A robot's wheel hub turns round this fixed piece, and its drive shaft runs through it out of an explosion-proof housing. Heights run outward along the axle from the housing's seat, in mm.

- Housing: bore 96, 27 deep; M8 threads at ±52, ±40; face O-ring 100 × 3.
- Hub: two bearings of bore 60, between heights 28 and 82, then an M60 × 2 nut, 11 thick. Its lip seal, 70 × 90 × 8, runs on this piece between heights 16 and 24.
- Shaft: 30 across between two 25 × 47 × 12 bearings, whose facing sides stand at −14 and 75; it needs 1 mm of float each way. Lip seal 47 × 7 outside.
- Gearbox bracket, inside the housing: pilot bore 54, four M6 on an 82 circle, at 45° to the flange's sides. The gearbox's own boss, 46.9 across, enters this piece's bore as far as height −33.
- Flame joints at least 25 long, gap at most 0.15. No other opening into the housing.
- Wheel, centred at 120, radius 176: 1,128 N down with 902 N sideways. Gearbox reaction: 170 N m.
- Wet, outdoor use.
- 200 a year.

Bending is worst where the hub's first bearing begins: 1,128 × 92 + 902 × 176 = 263 N m. The tube there is 60 outside and 41 inside, so it sees 16 MPa. 7075 keeps the piece light and its M60 thread strong.

It is turned, with hub seats, shaft bore and thread in one chucking so that they run true. The shaft's close bore, 30.1 across, has 40 mm of plain land between the bearings. The outer spigot is 95.9 across and 29 long, so it covers the whole housing bore.

The 14 mm flange starts as a 150 disc and is cut to 128 × 112, which still surrounds the four screws. The bracket sits on an 8 mm pilot at the inner end. Its M6 holes are blind, and so are eight 16 mm hollows that take out weight; nothing but the shaft's bore leads out of the housing. A groove before the M60 thread gives the tool room to run out.

The hub's seal doesn't run on the aluminium. A lip wants about 45 HRC under it; 7075-T6 has some 150 HB, about a third of that, so grit would wear a groove and let water into the bearings. The 60 seat therefore runs on down to the flange and carries a stainless ring there, 60 × 70 and 14 long, hardened to 50 HRC and ground. The ring is a piece of its own: it is pushed on in sealant before the hub, and the nut clamps it through the bearings. A 1 mm chamfer outside leads the lip on, and one in its bore clears the turned corner at the flange. The tube under the ring, 30.1 inside, sees 1,128 × 106 + 902 × 176 = 278 N m at the flange, or 14 MPa.

The flange's outside is anodised, in under the ring's edge too, as bare 7075 pits in the wet; fits, threads and the seat on the housing stay masked. That seat gets wet as far in as the O-ring, so it is chromated instead, which still lets static drain to the wheel, and greased when the piece is fitted.

The part in CadQuery (millimetres):

```python
"""Axle sleeve. Only the shaft's bore goes through it into the box: the bracket's holes and the hollows are blind."""

import cadquery as cq

SIDES = (-1, 1)
PITCH = {3: 0.5, 4: 0.7, 5: 0.8, 6: 1.0, 8: 1.25, 12: 1.75}  # ISO metric coarse
TAP_DRILL = {3: 2.5, 4: 3.3, 5: 4.2, 6: 5.0, 8: 6.8, 12: 10.2}
CLEAR = {3: 3.4, 4: 4.5, 5: 5.5, 6: 6.6, 8: 9.0, 12: 13.0}

SPIGOT_D = 96
SPIGOT_L = 29
SLEEVE_FLANGE_D, SLEEVE_FLANGE_T, SLEEVE_FLATS = 150, 14, (128, 112)
SLEEVE_BOLTS, SLEEVE_HOLLOWS = (52, 40), (72, 16, 36)  # hollows: circle, diameter, depth
MOUNT_CIRCLE = 82
MOUNT_PILOT = (54, 8)
HUB_BEARING = (60, 95, 18)  # 7012 and 6012
SHAFT_BEARING = (25, 47, 12)  # 6005
HUB_SEAT = 28
SHAFT_SEATS = (-14, 75)
SLEEVE_END = 97
SHAFT_FLOAT = 1  # the hub's bearings locate the shaft, so its own slide in their seats


def half_section(points):
    """The half section of a turned piece, as (radius, z); a third value chamfers that corner."""
    out = []
    for k, p in enumerate(points):
        here = cq.Vector(p[0], p[1])
        near = (points[k - 1], points[(k + 1) % len(points)])
        if len(p) > 2:
            out += [here + (cq.Vector(q[0], q[1]) - here).normalized() * p[2] for q in near]
        else:
            out.append(here)
    return cq.Workplane("XZ").polyline([(v.x, v.y) for v in out]).close()


def tap(face, size, depth, run_out=3):
    """Blind tapped holes up from the points on a face, drilled so many pitches deeper."""
    thread = face.circle(size / 2).extrude(depth)
    core = face.circle(TAP_DRILL[size] / 2).extrude(depth + run_out * PITCH[size])
    return thread.union(core)


OUTER_SEAT = HUB_SEAT + 2 * HUB_BEARING[2]
LOCK_NUT_AT = OUTER_SEAT + HUB_BEARING[2]

(inner, outer), pilot, end = SHAFT_SEATS, MOUNT_PILOT[0] / 2 - 0.025, -SPIGOT_L - MOUNT_PILOT[1]
nut, bore = HUB_BEARING[0] / 2, SHAFT_BEARING[1] / 2
seat = nut - 0.01  # g6: the hub slides on with its bearings in it, after the hardened ring for its seal, 60 x 70 x 14
# The flange's outside is anodised, with fits and threads masked; its seat on the housing is chromated.
sleeve = half_section([
    (bore, end, 0.5), (pilot, end, 0.5), (pilot, -SPIGOT_L),
    (SPIGOT_D / 2 - 0.05, -SPIGOT_L, 1), (SPIGOT_D / 2 - 0.05, 0),
    (SLEEVE_FLANGE_D / 2, 0), (SLEEVE_FLANGE_D / 2, SLEEVE_FLANGE_T),
    (seat, SLEEVE_FLANGE_T), (seat, LOCK_NUT_AT - 2), (nut - 1.5, LOCK_NUT_AT - 2), (nut - 1.5, LOCK_NUT_AT + 2),
    (nut, LOCK_NUT_AT + 2), (nut, SLEEVE_END, 1.3),  # M60 x 2
    (bore, SLEEVE_END, 0.5), (bore, outer - SHAFT_FLOAT), (bore - 3, outer - SHAFT_FLOAT),
    (bore - 3, HUB_SEAT), (15.05, HUB_SEAT, 0.5),  # flame path
    (15.05, inner + SHAFT_FLOAT, 0.5), (bore, inner + SHAFT_FLOAT),
]).revolve(360, (0, 0, 0), (0, 1, 0))
sleeve = sleeve.intersect(cq.Workplane("XY").box(*SLEEVE_FLATS, 400))

bolts = (
    cq.Workplane("XY")
    .rarray(2 * SLEEVE_BOLTS[0], 2 * SLEEVE_BOLTS[1], 2, 2)
    .circle(CLEAR[8] / 2)
    .extrude(SLEEVE_FLANGE_T)
)
sleeve = sleeve.cut(bolts)

spigot_face = cq.Workplane("XY", origin=(0, 0, -SPIGOT_L))
sleeve = sleeve.cut(tap(spigot_face.polarArray(MOUNT_CIRCLE / 2, 45, 360, 4), 6, 14))

hollow_circle, hollow_d, hollow_depth = SLEEVE_HOLLOWS
for s in SIDES:
    hollows = spigot_face.polarArray(hollow_circle / 2, s * 15, 360, 4).circle(hollow_d / 2).extrude(hollow_depth)
    sleeve = sleeve.cut(hollows)

result = sleeve
```
